Design the wheel for the third reduction in a small high-torque servo. Use the gearbox floor as the height datum.

The driving pinion has 10 teeth, module 0.4, 25° pressure angle and shift +0.25. It stands 9 mm away, with teeth from 8.4 to 13.2 mm up. Our wheel passes 1.0 N·m at stall to a steel pinion on its own axis. That pinion ends in a stub from 10.0 to 13.2 mm up: 11 teeth of module 0.5, 25° pressure angle and shift +0.3, cut 0.015 mm thin and turned down to 6.1 mm across.

Room is tight. A gear turns below with its top at 9.6 and its shaft's collar at 9.65, the cover's boss is at 13.6 and the output shaft's bearing at 13.55, and the output shaft's hub comes within 7.55 mm of our axis. Mass counts, and the wheel runs in grease. We build 20,000 a year.

Module 0.4 on 9 mm centres gives 35 teeth and a ratio of 3.5:1. With a shift of −0.25 the tips reach 7.3 mm, about 0.25 mm short of the output shaft's hub.

The tooth force at stall is 1.0 / 0.007 = 143 N. The wheel takes the stub's whole length, 3.2 mm, as its width, which leaves 0.35 mm to the collar below and to the bearing above. Even so, I estimate 435 MPa at the tooth roots with their notch. That is close to yield and still to be tested, so the alloy has to be a strong one: 7075-T6, at a third of steel's weight.

The centre is broached to the stub's own tooth form, 0.02 mm tight across the tips and 0.005 mm on each flank. The torque bears on about 11 × 0.5 × 3.2 = 17.6 mm² of flank, at some 20 MPa.

The blank is turned, broached and hobbed, and hard-anodised last, with the socket plugged: even a 0.02 mm coat would grow 0.01 mm into it on each face and make the flanks three times as tight. Its teeth are cut 0.06 mm thin for that coat and for backlash.

CAD program (CadQuery, mm):

```python
"""Third wheel; z = 0 is its underside, 10.0 mm above the gearbox floor."""

import math
import cadquery as cq


class Gear:
    def __init__(self, teeth, module, angle, shift, backlash):
        self.teeth, self.module, self.angle = teeth, module, angle
        self.shift, self.backlash = shift, backlash


THIRD_FORM = (25, 0.25)
OUTPUT_FORM = (25, 0.3)
PINION_THINNING, WHEEL_THINNING = 0.015, 0.06  # the wheels are hobbed thin for their hard coat, their press fits and the moulded centres


def stage(pinion_teeth, wheel_teeth, module, form):
    angle, shift = form
    return Gear(pinion_teeth, module, angle, shift, PINION_THINNING), Gear(wheel_teeth, module, angle, -shift, WHEEL_THINNING)


SECOND_PINION, THIRD_WHEEL = stage(10, 35, 0.4, THIRD_FORM)
THIRD_PINION, OUTPUT_GEAR = stage(11, 33, 0.5, OUTPUT_FORM)


def pitch_r(gear):
    return gear.teeth * gear.module / 2


def tip_r(gear):
    return pitch_r(gear) + (1 + gear.shift) * gear.module


def root_r(gear):
    return tip_r(gear) - 2.25 * gear.module


class Stub:
    def __init__(self, gear, d, length, pilot, press):
        self.gear, self.d, self.length = gear, d, length
        self.pilot, self.press = pilot, press


THIRD_WHEEL_T = 3.2
THIRD_STUB = Stub(THIRD_PINION, 6.1, THIRD_WHEEL_T, 5.1, 0.02)
FLANK_PRESS, GEAR_EDGE = 0.005, 0.1


def polar(r, angle):
    return r * math.cos(angle), r * math.sin(angle)


def base_r(gear):
    return pitch_r(gear) * math.cos(math.radians(gear.angle))


def half_tooth(gear, r):
    """Half the angle that an involute tooth takes up at radius r."""
    alpha, here = math.radians(gear.angle), math.acos(min(base_r(gear) / r, 1))
    thickness = gear.module * (math.pi / 2 + 2 * gear.shift * math.tan(alpha)) - gear.backlash
    return thickness / (2 * pitch_r(gear)) + math.tan(alpha) - alpha - math.tan(here) + here


def teeth(gear):
    """A gear's outline with a tooth on +x; the teeth run a little past the blank, which gives them their tips."""
    low, high = root_r(gear), tip_r(gear) + 0.1 * gear.module  # the root lies outside the base circle
    radii = [low + (high - low) * f for f in (0, 0.08, 0.25, 0.5, 0.75, 1)]
    pitch = 2 * math.pi / gear.teeth
    outline = cq.Workplane("XY").moveTo(*polar(low, -half_tooth(gear, low)))
    for k in range(gear.teeth):
        right, left = ([polar(r, k * pitch + side * half_tooth(gear, r)) for r in radii] for side in (-1, 1))
        outline = (
            outline.spline(right[1:], includeCurrent=True)
            .lineTo(*left[-1])
            .spline(left[-2::-1], includeCurrent=True)
            .threePointArc(polar(low, (k + 0.5) * pitch), polar(low, (k + 1) * pitch - half_tooth(gear, low)))
        )
    return outline.close()


def all_round(flank, count):
    """Corners of a toothed outline, from one flank's (radius, half angle) going outward."""
    one = [(r, -a) for r, a in flank] + flank[::-1]
    return [polar(r, a + 2 * math.pi * k / count) for k in range(count) for r, a in one]


def socket(stub):
    """The broached hole that grips a stub; its floors are round, like the stub's tips."""
    radii = [(stub.pilot + (stub.d + GEAR_EDGE - stub.pilot) * k / 3) / 2 for k in range(4)]
    corners = all_round([(r, half_tooth(stub.gear, r) - FLANK_PRESS / r) for r in radii], stub.gear.teeth)
    floors = cq.Workplane("XY").circle((stub.d - stub.press) / 2).extrude(stub.length)
    return cq.Workplane("XY").polyline(corners).close().extrude(stub.length).intersect(floors)


blank = cq.Workplane("XY").circle(tip_r(THIRD_WHEEL)).circle(THIRD_STUB.pilot / 2).extrude(THIRD_WHEEL_T)

result = blank.intersect(teeth(THIRD_WHEEL).extrude(THIRD_WHEEL_T)).cut(socket(THIRD_STUB))
```
